On a sack palletizer, one opening in the painted steel frame beside the turning tray must be closed, and the closing piece also backs the cables that come down from the moving carriage. The opening is 750 mm wide between two posts and 675 mm high, from the top of a shelf beam to the underside of a top beam; measured inward from the frame's outer face, the shelf beam is 120 mm deep and the top beam 100 mm, and the piece must stay within those 100 mm. It carries only a few kilograms of cable, but the frame shakes with every carriage stop in a dusty hall, and 40 are needed a year.

The load is next to nothing, so stiffness against drumming decides the form. A flat thin sheet of this size would rattle at each carriage stop. I take 1.9 mm mild steel, laser-cut, and fold the top and bottom edges through 90 degrees into flanges about 31 mm deep. They stiffen the long edges, and give a flat seat on the shelf beam and a flat face for sealant under the top beam. They do little for the middle of the web, which stays a flat sheet: its lowest frequency lies between 19 Hz with hinged edges and 34 Hz with clamped ones, so a carriage stop can still set it drumming. A self-adhesive damping mat of about 400 by 400 mm must go on the middle of the web after painting, on the flanged side, away from the cables. The model doesn't include this mat yet.

The side edges stay plain, and are welded to the posts. A welded opening of this size can come out 2 mm small, so a panel of the full 750 by 675 mm may not go in. I make it 3 mm smaller each way, 672 mm high and 747 mm long, which leaves 1 mm even then. It stands on the shelf beam, midway between the posts; the welds bridge the gaps of 1.5 mm at its sides, and a bead of sealant closes the 3 mm under the top beam. At 31 mm the channel uses less than a third of the depth allowed, so it can be set back from the frame's outer face. The web has no holes, which leaves a smooth back for the cables. Both bends go the same way, with a 3 mm inside radius: two plain strokes on the press brake, and no tooling for 40 pieces. It is painted.

The part in CadQuery (millimetres):

```python
"""Back panel.

x runs from post to post, and z up from the top of the shelf beam. y = 0 is the middle of the web's thickness;
the flanges point along +y, out toward the frame's outer face.
"""

import math
import cadquery as cq

T2 = 1.9
LENGTH = 3050
HEIGHT = 2800
POST, TOP_BEAM = (120, 120, 4), (100, 150, 6)
MID_X = 2120
END_X = LENGTH - POST[0] / 2
SHELF_TOP = 1975
BEAM_UNDER = HEIGHT - TOP_BEAM[1]
PANEL_PLAY = 3  # in height and in length: the welded opening can come out 2 mm small


def bend_radius(thickness):
    return math.ceil(thickness * 1.25)


def make_back_panel():
    """It stands on the shelf beam, midway between the posts."""
    top = BEAM_UNDER - SHELF_TOP - PANEL_PLAY
    length = END_X - MID_X - POST[0] - PANEL_PLAY
    radius = bend_radius(T2)
    profile = cq.Workplane("YZ", origin=(PANEL_PLAY / 2, 0, 0))
    inside = (
        profile.moveTo(T2 / 2, T2)
        .rect(30 - T2 / 2, top - 2 * T2, centered=False)
        .extrude(length)
        .edges("|X and <Y")
        .fillet(radius)
    )
    return (
        profile.moveTo(-T2 / 2, 0)
        .rect(30 + T2 / 2, top, centered=False)
        .extrude(length)
        .edges("|X and <Y")
        .fillet(radius + T2)
        .cut(inside)
    )


result = make_back_panel()
```
